This case covers the electronics and battery on an exoskeleton's back and carries its controls.

Datum: on the back plate's face; x sideways, y up from the pelvic beam's centre, z outward.
- Battery 150 × 130 × 70 mm, its foot at y = 150 mm, z = 4 to 74 mm; it drops in from above. An M6 × 30 thumb screw with a collar 12 mm across and 10 mm long enters its 14 mm thread at (0, 236).
- Boards below it, with plugs to z = 29 mm; they need cooling air.
- Emergency stop for a 22.3 mm hole, 47 mm deep from the panel's outer face; rocker switch 19 × 12.7 mm; charging socket, 8 mm thread.
- Cables enter at the bottom, x = −5 to 65 mm, z up to 46 mm.
- A cover lies below y = 38 mm; handles stand outside x = ±115 mm.
- The stop is struck by hand. The case sits beside a lithium pack.
- 100 a year.

A deep box beside a lithium pack, struck by hand, suits a moulding in flame-retardant PC-ABS with 2.5 mm walls and 2° draft.

It is 188 mm wide, runs from y = 39 to 268 mm, and is 100 mm deep. Behind the panel, the stop's 47 mm still leaves 24 mm above the plugs for leads. Four ears take M3 screws and end at x = ±106 mm, inside the handles.

The battery's mouth, 151 × 74.5 mm, and the cable way are notches open to the rim. Their sides lean 3°, so cavity and core shut on each other and the tool needs no side core.

The thumb screw's seat is sunk to z = 92 mm: the screw then enters the pack by 12 mm, and its head clears the face by 2 mm. Four slots below and ten above let air rise through the case.

The model, in CadQuery:

```python
"""Back case."""

import math
import cadquery as cq

STOUT_WALL = 2.5
DRAFT = 1
SHUT_OFF = 3  # lean of a moulding's open end or notch, where cavity and core shut on each other
SLOPE, SHUT_SLOPE = math.tan(math.radians(DRAFT)), math.tan(math.radians(SHUT_OFF))
CLEAR = {3: 3.4, 4: 4.5, 5: 5.5, 6: 6.6}


def pairs(x, ys):
    return [(side * x, y) for y in ys for side in (-1, 1)]


WAIST_COVER_T = 48
HARNESS_WAY = 70
CASE_HALF, CASE_FROM, CASE_TO, CASE_T, CASE_DRAFT, EAR_T = 94, 39, 268, 100, 2, 3
CASE_SCREWS = pairs(100, (70, 240))
BATTERY_W = 150
BATTERY_T = 70
BATTERY_Z = 4
BATTERY_SCREW_Y = 236
BATTERY_SCREW_L = 30
BATTERY_THREAD = 14
BATTERY_SCREW_SEAT = BATTERY_Z + BATTERY_T + BATTERY_SCREW_L - BATTERY_THREAD + 2
STOP_BUTTON_AT, ROCKER_AT, JACK_AT = (-35, 100), (35, 115), (35, 84)
POWER_BOARD_AT = (30, 92)
UP = (True, True, False)


def taper(x, y, d, z0, z1):
    """Drafted cylinder: d across at z0, and wider toward z1."""
    high = abs(z1 - z0)
    cone = cq.Solid.makeCone(d / 2, d / 2 + SLOPE * high, high, cq.Vector(x, y, z0), cq.Vector(0, 0, z1 - z0))
    return cq.Workplane(obj=cone)


def rim_notch(y, x, wide, high):
    """A notch in a moulding's wall, which widens toward the rim at z = 0."""
    foot = wide / 2 + SHUT_SLOPE * high
    return (
        cq.Workplane("XZ", origin=(x, y, 0))
        .polyline([(-foot, 0), (foot, 0), (wide / 2, high), (-wide / 2, high)])
        .close()
        .extrude(14, both=True)
    )


def case_form(inset):
    profile = (
        cq.Sketch()
        .rect(2 * (CASE_HALF - inset), CASE_TO - CASE_FROM - 2 * inset)
        .vertices()
        .fillet(22 - inset)
    )
    return (
        cq.Workplane("XY", origin=(0, (CASE_FROM + CASE_TO) / 2, 0))
        .placeSketch(profile)
        .extrude(CASE_T - inset, taper=CASE_DRAFT)
        .faces(">Z")
        .edges()
        .fillet(16 - inset)
    )


CASE_NOTCHES = {CASE_TO: (0, BATTERY_W + 1, BATTERY_Z + BATTERY_T + 0.5), CASE_FROM: (POWER_BOARD_AT[0], HARNESS_WAY, WAIST_COVER_T - 2)}  # battery; harnesses


def screw_well():
    """The battery screw's collar lies sunk in it."""
    return taper(0, BATTERY_SCREW_Y, 13, BATTERY_SCREW_SEAT, CASE_T + 1)


ears = (
    cq.Workplane("XY")
    .pushPoints([(x - math.copysign(5, x), y) for x, y in CASE_SCREWS])
    .box(22, 14, EAR_T, centered=UP)
    .edges("|Z")
    .fillet(5)
)
case = case_form(0).union(ears).cut(case_form(STOUT_WALL))
case = case.cut(cq.Workplane("XY").pushPoints(CASE_SCREWS).circle(CLEAR[3] / 2).extrude(EAR_T))
for y, notch in CASE_NOTCHES.items():
    case = case.cut(rim_notch(y, *notch))

top = cq.Workplane("XY", origin=(0, 0, BATTERY_T))
vents = (  # in below, out above
    top.pushPoints(pairs(42, (63, 69, 185, 193, 201, 209, 217)))
    .box(48, 3, CASE_T - BATTERY_T, centered=UP)
    .edges("|Z")
    .fillet(1.4)
)
case = (
    case.cut(vents)
    .union(taper(0, BATTERY_SCREW_Y, 11.5, BATTERY_Z + BATTERY_T, BATTERY_SCREW_SEAT))
    .union(taper(0, BATTERY_SCREW_Y, 17, BATTERY_SCREW_SEAT - STOUT_WALL, CASE_T - 1))
    .cut(screw_well())
    .cut(taper(0, BATTERY_SCREW_Y, CLEAR[6], CASE_T, BATTERY_T))
)
for at, d in ((STOP_BUTTON_AT, 22.3), (JACK_AT, 8.2)):  # the stop button's hole is to IEC 60947-5-1
    case = case.cut(top.pushPoints([at]).circle(d / 2).extrude(CASE_T - BATTERY_T))
case = case.cut(top.pushPoints([ROCKER_AT]).rect(19.2, 12.9).extrude(CASE_T - BATTERY_T))

result = case
```
